In a micro servo's train this gear takes the motor's speed down 5.22 to 1 and hands it on at 4.25 to 1, turning at about 5,000 rpm on a fixed 1.0 mm steel pin, greased, at -30 to +60 °C. From the pin's axis at the gear's underside (z up, mm), the motor pinion stands at y -5.6 from z 0 to 2.0 (9 teeth, module 0.2, 20°, shift +0.32, tip 2.3, root 1.34, a tooth facing the pin), and the driven wheel at y +6.0 from z 1.15 to 2.35 (34 teeth, module 0.28, 20°, shift -0.83, tip 10.0, root 8.64, a gap facing the pin). A 2.8 boss carries it at z 0, another gear rests on top at z 2.7, a collar stands 5.15 from the axis, tooth forces at stall are 1.0 N and 3.7 N, and 200,000 are made yearly.

The ratios fix 47 teeth on the wheel and 8 on the pinion. Both are moulded as one piece in acetal, which slides well and keeps its size in damp air, as such small teeth need.

The wheel is 0.8 mm thick and stays 0.35 mm below the driven wheel that passes over it. Its tip of 9.71 mm clears the collar by 0.3 mm.

The pinion is the delicate end. Unshifted, its root would be 0.28 × 5.5 = 1.54 mm, leaving a rim of 0.25 mm over the bore. A shift of +1.13 allows a root of 1.84 mm and a rim of 0.40 mm.

The bore is 1.05 mm, for 0.05 mm of running play. The gate sits in a dimple 0.3 mm deep under the wheel, where its mark cannot touch what lies below.

CAD program (CadQuery, mm):

```python
"""First gear."""

import math
import cadquery as cq

BOTTOM_H = 5.3
MIDDLE_H = 10.6
DECK_Z = BOTTOM_H + MIDDLE_H
PIN_D = 1.0
RUNNING_PLAY = 0.05
END_PLAY = 0.2
PIN_BOSS_H = 0.2


class Teeth:
    """A ring of involute teeth; the shifts leave the backlash. The flanks begin at form_d, and below it the gaps are hollowed clear of the mate's tips."""

    def __init__(self, count, module, pressure_angle, shift, tip_d, form_d, root_d):
        self.count = count
        self.module = module
        self.pressure_angle = pressure_angle
        self.shift = shift
        self.tip_d = tip_d
        self.form_d = form_d
        self.root_d = root_d


FIRST_WHEEL = Teeth(47, 0.2, 20, -0.51, 9.71, 8.84, 8.7)
FIRST_PINION = Teeth(8, 0.28, 20, 1.13, 3.2, 2.17, 1.84)
FIRST_FACE = 0.8
SECOND_FACE = 1.2
WHEEL_GAP = END_PLAY + 0.15  # from each wheel up to the next
BORE_CHAMFER = 0.2
GEAR_GATE = (3.0, 0)
GATE_POCKET_D = 1.4
GATE_POCKET_DEPTH = 0.3
FIRST_Z = DECK_Z + PIN_BOSS_H
SECOND_Z = FIRST_Z + FIRST_FACE + WHEEL_GAP
THIRD_Z = SECOND_Z + SECOND_FACE + WHEEL_GAP
SIDES = (-1, 1)


def polar(radius, radians):
    return radius * math.cos(radians), radius * math.sin(radians)


def bore_tool(diameter, depth):
    """What a bore takes away, from its mouth at z = 0 upward, with its lead-in."""
    r = diameter / 2
    return (
        cq.Workplane("XZ")
        .polyline([(0, 0), (r + BORE_CHAMFER, 0), (r, BORE_CHAMFER), (r, depth), (0, depth)])
        .close()
        .revolve(360, (0, 0), (0, 1))
    )


def gate_pocket(at):
    """A dimple under a wheel, which keeps the gate's mark clear of what passes below it."""
    cone = cq.Solid.makeCone(GATE_POCKET_D / 2, GATE_POCKET_D / 2 - GATE_POCKET_DEPTH, GATE_POCKET_DEPTH)
    return cq.Workplane(obj=cone).translate((*at, 0))


def tooth_outline(teeth, toward, gap=False):
    """The outline of a gear, with a tooth (or a gap) pointing `toward` degrees."""
    pressure = math.radians(teeth.pressure_angle)
    base, tip, root = teeth.module * teeth.count / 2 * math.cos(pressure), teeth.tip_d / 2, teeth.root_d / 2
    pitch = 2 * math.pi / teeth.count

    def half_tooth(radius):
        angle = math.acos(min(base / radius, 1))
        return (math.pi / 2 + 2 * teeth.shift * math.tan(pressure)) / teeth.count + math.tan(pressure) - pressure - math.tan(angle) + angle

    foot = teeth.form_d / 2
    radii = [foot + (tip - foot) * (k / 4) ** 1.5 for k in range(5)]
    start = math.radians(toward) + 0.5 * gap * pitch - half_tooth(foot)
    outline = cq.Workplane("XY").moveTo(*polar(foot, start))
    for k in range(teeth.count):
        middle = math.radians(toward) + (k + 0.5 * gap) * pitch
        rising, falling = [[polar(r, middle + side * half_tooth(r)) for r in radii] for side in SIDES]
        outline = (
            outline.spline(rising[1:], includeCurrent=True)
            .threePointArc(polar(tip, middle), falling[-1])
            .spline(falling[-2::-1], includeCurrent=True)
            .threePointArc(polar(root, middle + pitch / 2), polar(foot, middle + pitch - half_tooth(foot)))
        )
    return outline.close()


wheel = FIRST_WHEEL
wheel_toward = -90
face = FIRST_FACE
pinion = FIRST_PINION
pinion_toward = 90
length = THIRD_Z - FIRST_Z
shaft_d = PIN_D

gear = (
    tooth_outline(wheel, wheel_toward, gap=True)
    .extrude(face)
    .union(tooth_outline(pinion, pinion_toward).extrude(length - face).translate((0, 0, face)))
    .cut(bore_tool(shaft_d + RUNNING_PLAY, length))
    .cut(gate_pocket(GEAR_GATE))
)

result = gear
```
